Air at 130 °C, about 7 g/s, blows out sideways through a porous sleeve. A metal shroud that people can touch stands close round it. Put something between them that sends the hot air downward, where cooler air mixes with it.

Datum: the sleeve's top face.
- Sleeve: 28 outside, 22 bore, 30 long, downward.
- Through it rises a valve shank, 17.5 across. Its hexagon, 22 across flats, bears on your part from above on a face 21.4 across, with 2.1 kN, and so clamps the sleeve.
- Below the sleeve: a nut, 30 across flats, from −30 to −37.
- Shroud: bore 59.

The sleeve's top must be closed, so that no air bypasses it. We need 1,500 a year.

A cup turned upside down does it: the roof closes the sleeve and the skirt turns the air down. At this volume it is turned from aluminium bar, which needs no drawing die.

The skirt is 45 mm outside and 42 inside. That leaves 7 mm to the sleeve for the hot air and 7 mm to the shroud, so the two never touch. It is 35 mm long, 5 mm more than the sleeve, so no hot jet can reach the shroud directly. At the nut's corners 3.7 mm remain, and some 600 mm² in all.

The roof is 2 mm thick with an 18 mm hole for the shank. The hexagon presses nearer the centre than the sleeve supports, so the roof bends. Taken as a strip with a 2.65 mm arm it sees about 120 MPa, well under the yield of 6061-T6.

The model, in CadQuery:

```python
"""Heat shield. It turns the hot exhaust down into the cooler air before it meets the shroud."""

import cadquery as cq

EDGE = 0.3
SHIELD_D, SHIELD_BORE, SHIELD_L, SHIELD_ROOF, SHIELD_HOLE = 45, 42, 35, 2, 18

result = (
    cq.Workplane("XY")
    .workplane(offset=-SHIELD_L)
    .circle(SHIELD_D / 2)
    .extrude(SHIELD_L + SHIELD_ROOF)
    .faces("<Z or >Z")
    .edges()
    .chamfer(EDGE)
    .cut(cq.Workplane("XY").circle(SHIELD_BORE / 2).extrude(-SHIELD_L))
    .cut(cq.Workplane("XY").circle(SHIELD_HOLE / 2).extrude(SHIELD_ROOF))
)
```
